- Carries the vertical slide of three wafer pins, and hangs on a carriage that moves ±7.5 mm along z.
- Datum: middle of the slide's rail, on the mounting face; x up, y sideways, z out.
- Carriage end, in the same plane: x -14.5 to -2.5; M3 threads at x -8.5, y 48 and 57.5; Ø2.5 dowels at (-5.5, 63) and (-11.5, 42.5).
- Rail, 50 x 9 mm along x: M3 holes at x -20, 0, 20.
- Screw drive, parallel to it: foot 18 mm wide at y 26, x -33 to 9; M3 threads at x -23 and -9; thrust 80 N at most.
- Stops reach x ±37.8: M2.5 holes at x ±33.9, y ±5.
- Cable clamp: M2 holes at x -30, y -26 and -16.
- Room: 8.5 mm behind the face; in the deck (x 7.5 to 13.5), y -43 to 41.
- Clean air, 15 to 35 °C. 150 a year.

Rail, screw drive and carriage all meet this part in one plane. I therefore mill it as a flat 6061 plate, with that face, its threads and its pin holes cut in one set-up, and black anodise it.

The screw must run parallel to the rail. Reamed Ø2.48 holes take two pins beside each, 34 mm apart for the rail and 32 mm for the drive, and both are pushed against them. Two Ø2.52 holes slip over the carriage's dowels.

At 6 mm thick, the plate gives M3 threads two diameters. The screws that enter from behind sink 3.2 mm deep, with 2.8 mm of metal under their heads, so the back stays flat and 2.5 mm is free at the end of the shift.

It is 76 mm high, so that both stops stand fully on it. An ear, 12 mm high at its tip, reaches the carriage, and a tab at the foot carries the cable clamp.

CAD program (build123d, mm):

```python
"""Lift plate. Hangs on the shift carriage's end. Origin under the middle of its rail; x is up, y toward the front."""

from build123d import *

UP, DOWN, RIGHT, LEFT, BACK, FRONT = (0, 0, 1), (0, 0, -1), (1, 0, 0), (-1, 0, 0), (0, 1, 0), (0, -1, 0)
ON_FLOOR = (Align.CENTER, Align.CENTER, Align.MIN)
BOTH = (-1, 1)
CLEARANCE = {2: 2.4, 2.5: 2.9, 3: 3.4, 4: 4.5}  # ISO 273 medium
COUNTERBORE = {2.5: 5, 3: 6}
SINK = 3.2  # depth of a counterbore for M3
CORNER_R, TIGHT_R = 3.5, 2.5  # inside corners of milled outlines
EDGE_R = 2
SWEEP_R = 10
DOWEL_D = 2.5
DOWEL_TIGHT, DOWEL_SLIP = 2.48, 2.52  # reamers
BASE_T = 6
DECK_Z, DECK_T = 94.5, 6
DECK_TOP = DECK_Z + DECK_T
RAIL_W = 9
RAIL_PITCH = 20
RAIL_LOCATOR_END = 8
RUNNER_L = 40
RUNNER_H = 10
SLIDE_T = 12
DATUM_SIDE = {"shift": -1, "lift": 1, "sensor": 1}  # the ground reference side of rail and runner
STRIKER_REACH = 23
OVERRUN = 0.3  # a bumper gives this much, and then the carriage meets metal
RAIL_STOP_SCREWS = [(5.6, 5 * s) for s in BOTH]
AXIS_H = 16
DRIVE_W = 18
DRIVE_SCREWS = (10, 24)
DRIVE_LOCATORS, DRIVE_SIDE = (8, 40), {"shift": -1, "lift": -1, "sensor": 1}  # the pins that a block's side is pushed against
NUT_NEAREST = {"shift": 50, "sensor": 46}  # at one end of the stroke; at the other, a key reaches the nut's screws
NUT_FLANGE_T = 3
SHIFT = 7.5  # the carriage's travel, each way
LIFT_DOWN, LIFT_UP = 2.5, 7.5
SHIFT_X, SHIFT_Y = -97.5, -40  # middle of the rail
SHIFT_SCREW_Y = -56
SHIFT_LUG_X = -72
SHIFT_MOTOR_X = SHIFT_LUG_X + NUT_FLANGE_T + SHIFT + NUT_NEAREST["shift"]
LIFT_FACE_X, LIFT_Y, LIFT_Z = -123, 12, 87  # middle of the rail
LIFT_PLATE_L, LIFT_PLATE_T = 76, 6
LIFT_PLATE_EDGES = (-12, 38, 66)  # from the rail: rear edge, front edge, tip of the ear
LIFT_CLAMP_Y, LIFT_CLAMP_Z, LIFT_TAB = 33, 57, (13, 31)  # the clamp of the motor's cable, and its tab: height, and tip from the rail
LIFT_PLATE_YS = (-45.5, -36)
DOWELS = [(LIFT_FACE_X, y + 5.5 * s, DECK_Z - AXIS_H - 3 * s) for y, s in zip(LIFT_PLATE_YS, BOTH)]
LIFT_SCREW_Y, LIFT_MOTOR_Z = -14, 54
TRAVEL = 52.5  # each way
SENSOR_X, SENSOR_Y = 55, -20  # middle of the rail
SENSOR_SCREW_Y = -42
SENSOR_LUG_X = 42
SENSOR_MOTOR_X = SENSOR_LUG_X - NUT_FLANGE_T - TRAVEL - NUT_NEAREST["sensor"]
CLAMP_SCREW = 5
BASE_CLAMP = (-52, 47)


def at(point, way=UP, x=None):
    """A place whose z axis points that way."""
    return Plane(origin=point, x_dir=x, z_dir=way).location


def rail_holes(stroke):
    count = int((RUNNER_L + stroke - 10) // RAIL_PITCH) + 1
    return [RAIL_PITCH * (k - (count - 1) / 2) for k in range(count)]


def rail_stops(slide):
    """Places on a rail's frame, x away from the rail. The sensor's far end has the end stop instead."""
    return [Rot(0, 0, angle) * Pos(STRIKER_REACH + STROKE[slide] / 2 + OVERRUN, 0) for angle in ((180,) if slide == "sensor" else (180, 0))]


def rail_locators(slide):
    """The two pins that a rail's reference side is pushed against."""
    return [(((RUNNER_L + STROKE[slide]) / 2 - RAIL_LOCATOR_END) * s, (RAIL_W + DOWEL_D) / 2 * DATUM_SIDE[slide]) for s in BOTH]


def drive_locators(slide):
    """The two pins that set a drive block parallel to its rail: one set-up reams their holes and the rail's."""
    return [((DRIVE_W + DOWEL_D) / 2 * DRIVE_SIDE[slide], -AXIS_H, z) for z in DRIVE_LOCATORS]


STROKE = {"shift": 2 * SHIFT, "lift": LIFT_DOWN + LIFT_UP, "sensor": 2 * TRAVEL}
RAIL_AT = {"shift": at((SHIFT_X, SHIFT_Y, DECK_Z), DOWN, RIGHT),
           "lift": at((LIFT_FACE_X, LIFT_Y, LIFT_Z), RIGHT, UP),
           "sensor": at((SENSOR_X, SENSOR_Y, DECK_TOP), UP, RIGHT)}
DRIVE_AT = {"shift": at((SHIFT_MOTOR_X, SHIFT_SCREW_Y, DECK_Z - AXIS_H), LEFT, BACK),
            "lift": at((LIFT_FACE_X + AXIS_H, LIFT_SCREW_Y, LIFT_MOTOR_Z), UP, FRONT),
            "sensor": at((SENSOR_MOTOR_X, SENSOR_SCREW_Y, DECK_TOP + AXIS_H), RIGHT, BACK)}
MOTOR_CLAMP_AT = [at((LIFT_FACE_X, LIFT_CLAMP_Y, LIFT_CLAMP_Z), RIGHT, UP), Pos(*BASE_CLAMP, BASE_T)]
CLAMP_SCREWS = [(0, CLAMP_SCREW * s) for s in BOTH]


def boss(points, way, d, length, mode=Mode.ADD):
    with Locations(*[at(point, way) for point in points]):
        Cylinder(d / 2, length, align=ON_FLOOR, mode=mode)


def drill(points, way, d, depth):
    boss(points, way, d, depth, Mode.SUBTRACT)


def counterbore(points, way, d, through, sink=SINK):
    drill(points, way, CLEARANCE[d], through)
    drill(points, way, COUNTERBORE[d], sink)


def level(points, z):
    return [(x, y, z) for x, y in points]


def outline(corners, plane=Plane.XY):
    """A closed sketch through corners (u, v) or (u, v, radius)."""
    area = sum(a[0] * b[1] - b[0] * a[1] for a, b in zip(corners, corners[1:] + corners[:1]))
    with BuildSketch(plane) as sketch:
        Polygon(*[corner[:2] for corner in corners[::1 if area > 0 else -1]], align=None)
        for u, v, *radius in corners:
            if radius:
                fillet(sketch.vertices().sort_by_distance((u, v, 0))[0], radius[0])
    return sketch.sketch


def plan(place, points):
    """Where points of a placed piece lie in the plate's x and y."""
    return [tuple((place * Pos(*point)).position)[:2] for point in points]


reach, screw, ear_top = LIFT_PLATE_L / 2, LIFT_Y - LIFT_SCREW_Y, DECK_Z - RUNNER_H - LIFT_Z
back, edge, ear = LIFT_PLATE_EDGES
tab_top, tab_tip, onto = LIFT_TAB[0] - reach, -LIFT_TAB[1], RAIL_AT["lift"].inverse()
with BuildPart() as part:
    extrude(outline([(-reach, tab_tip, EDGE_R), (tab_top, tab_tip, EDGE_R), (tab_top, back, CORNER_R), (reach, back, EDGE_R), (reach, edge, SWEEP_R),
                     (ear_top, edge, TIGHT_R), (ear_top, ear, EDGE_R), (ear_top - SLIDE_T, ear, EDGE_R), (-reach, edge, EDGE_R)]), -LIFT_PLATE_T)
    drill([(x, 0, 0) for x in rail_holes(STROKE["lift"])], DOWN, 3, LIFT_PLATE_T)
    drill(level(rail_locators("lift") + plan(onto * DRIVE_AT["lift"], drive_locators("lift")), 0), DOWN, DOWEL_TIGHT, LIFT_PLATE_T)
    for place in rail_stops("lift"):
        drill(level(plan(place, RAIL_STOP_SCREWS), 0), DOWN, 2.5, LIFT_PLATE_T)
    drill(level(plan(onto * MOTOR_CLAMP_AT[0], CLAMP_SCREWS), 0), DOWN, 2, LIFT_PLATE_T)
    counterbore([(LIFT_MOTOR_Z + z - LIFT_Z, screw, -LIFT_PLATE_T) for z in DRIVE_SCREWS], UP, 3, LIFT_PLATE_T)
    counterbore([(ear_top - SLIDE_T / 2, LIFT_Y - y, -LIFT_PLATE_T) for y in LIFT_PLATE_YS], UP, 3, LIFT_PLATE_T)
    drill([(z - LIFT_Z, LIFT_Y - y, 0) for _, y, z in DOWELS], DOWN, DOWEL_SLIP, LIFT_PLATE_T)

result = part.part
```
